Where three wires leave a small servo, dust and splashes must stay out, and the wires must not chafe on the metal edge. The wires are 0.95 mm across, side by side at 1.0 pitch, with their centres 1.05 above the sill of a notch in the end wall.

The notch is 4 wide and 3.2 high, open at the top until a flat-edged case section closes it. The wall is flat outside. Inside it is hollow, with a 3.2 radius about a vertical axis 4.25 in from the outer face. A circuit board lies 4.0 above the sill inside. The piece must stay put when somebody tugs the lead, and it goes on before the plug does. We need 10,000 a year.

The seal comes from squeeze, so the body is 4.5 wide and 3.7 high in a notch of 4 × 3.2. The notch presses it by 0.5 in width, and closing the case by 0.5 in height, which also tightens it on the wires. Inside, its top stays 0.3 under the board.

Silicone is soft enough for that much squeeze and stays so in cold and heat.

Flanges 5 wide on both sides of the wall stop it sliding in or out when the lead is tugged. Both are 0.55 thick. The inner one follows the wall's 3.2 radius, so it lies flat against the hollow face.

The wires share one slot, 3 wide and 1 high with round ends, instead of three holes. A single blade can form it, and the ribbon threads through in one go. The mould parts at the wires' height, and the blade is drawn out along them first.

CAD program (CadQuery, mm):

```python
"""Grommet. Grips the lead, with a flange on each side of the end wall. Origin at the sill's height, on the axis of the wall's 3.2 radius; +y points out of the case"""

import cadquery as cq

CASE_L = 20
CASE_W = 8
LOWER_SEAM = 5.3
OUT_Y = 5.75
TRAY_W = 6.4
NOTCH_W, NOTCH_Z, LEAD_Z = 4, 2.1, 3.15
GROMMET_FLANGE_W, GROMMET_FLANGE_T, GROMMET_SQUEEZE = 5, 0.55, 0.5  # squeezed so much in height and in width
GROMMET_H = LOWER_SEAM + GROMMET_SQUEEZE - NOTCH_Z
GROMMET_INSIDE_Y = OUT_Y + TRAY_W / 2 - GROMMET_FLANGE_T
WIRE_PITCH = 1


def grommet_slot():
    """The way of the three wires, across y."""
    return (
        cq.Workplane("XZ")
        .center(0, LEAD_Z - NOTCH_Z)
        .slot2D(3 * WIRE_PITCH, WIRE_PITCH)
        .extrude(CASE_W, both=True)
    )


def block(width, depth, centered_y=False):
    """A block of the grommet's height, standing on the sill."""
    return cq.Workplane("XY").box(width, depth, GROMMET_H, centered=(True, centered_y, False))


wall = CASE_L / 2 - OUT_Y
grommet = (
    cq.Workplane("XY")
    .circle(TRAY_W / 2)
    .extrude(GROMMET_H)
    .intersect(block(GROMMET_FLANGE_W, wall))
    .union(block(NOTCH_W + GROMMET_SQUEEZE, wall))
    .cut(cq.Workplane("XY").circle(GROMMET_INSIDE_Y - OUT_Y).extrude(GROMMET_H))
    .cut(block(TRAY_W, 2.4, centered_y=True))
    .union(block(GROMMET_FLANGE_W, GROMMET_FLANGE_T).translate((0, wall, 0)))
    .cut(grommet_slot())
)

result = grommet
```
